Two sealed ball bearings, 17 × 35 × 10 mm, sit on a 17 mm spindle with 9 mm between their facing sides. This piece keeps their inner rings apart while a shaft nut squeezes the stack, taken as 5 kN. Inner rings reach 22.8 mm across; outer rings begin at 23.2 and stand still while this piece turns.

A loose ring lies round it between the outer rings: 30 bore, 34.8 outside, 9 long, edges chamfered 0.3. The whole stack is built on the bench and then slid into a 35 mm bore, so the loose ring must not drop far enough to catch at the mouth. A thousand a year are needed, running in the bearings' clean space.

This is a compression sleeve with a second job: carrying the loose ring during assembly. Mild steel turned from tube is enough, since 5 kN over the chamfered end faces, about 114 mm², is 44 MPa.

The bore is 17.1 mm, to slide on the spindle. The ends are 22 mm across, so they touch only the inner rings. A band 29.4 mm across rises in the middle and starts 2 mm from each end, clear of the standing outer rings.

The band lets the loose ring sag 0.3 mm, and the bore's clearance adds 0.05. The ring's edge then stands at most 0.25 mm outside the 35 mm line, less than its 0.3 mm chamfer, so it centres itself as the stack slides in. Once home, the band turns inside it without touching. The piece is symmetrical and can't go on backwards.

The part in FreeCAD (millimetres):

```python
"""Inner spacer."""

import FreeCAD as App
import Part
from FreeCAD import Vector

edge = 0.5  # chamfer on the band's edges; those at the ends are 0.3
spacer_length = 9
inner_spacer = (17.1, 22)
spacer_band_d, spacer_band_inset = 29.4, 2  # the inner spacer's band centres the outer one
spacer_flank = [(inner_spacer[1] / 2 - 0.3, 0), (inner_spacer[1] / 2, 0.3), (inner_spacer[1] / 2, spacer_band_inset),
                (spacer_band_d / 2 - edge, spacer_band_inset), (spacer_band_d / 2, spacer_band_inset + edge)]


def half_section(points):
    """A turned piece's section, to revolve about z."""
    corners = [Vector(r, 0, z) for r, z in points]
    return Part.Face(Part.makePolygon(corners + corners[:1]))


bore = inner_spacer[0] / 2
half = [(bore, 0.3), (bore + 0.3, 0), *spacer_flank]
section = half_section(half + [(r, spacer_length - z) for r, z in reversed(half)])
spacer = section.revolve(Vector(0, 0, 0), Vector(0, 0, 1), 360)

result = spacer
Part.show(result)
```
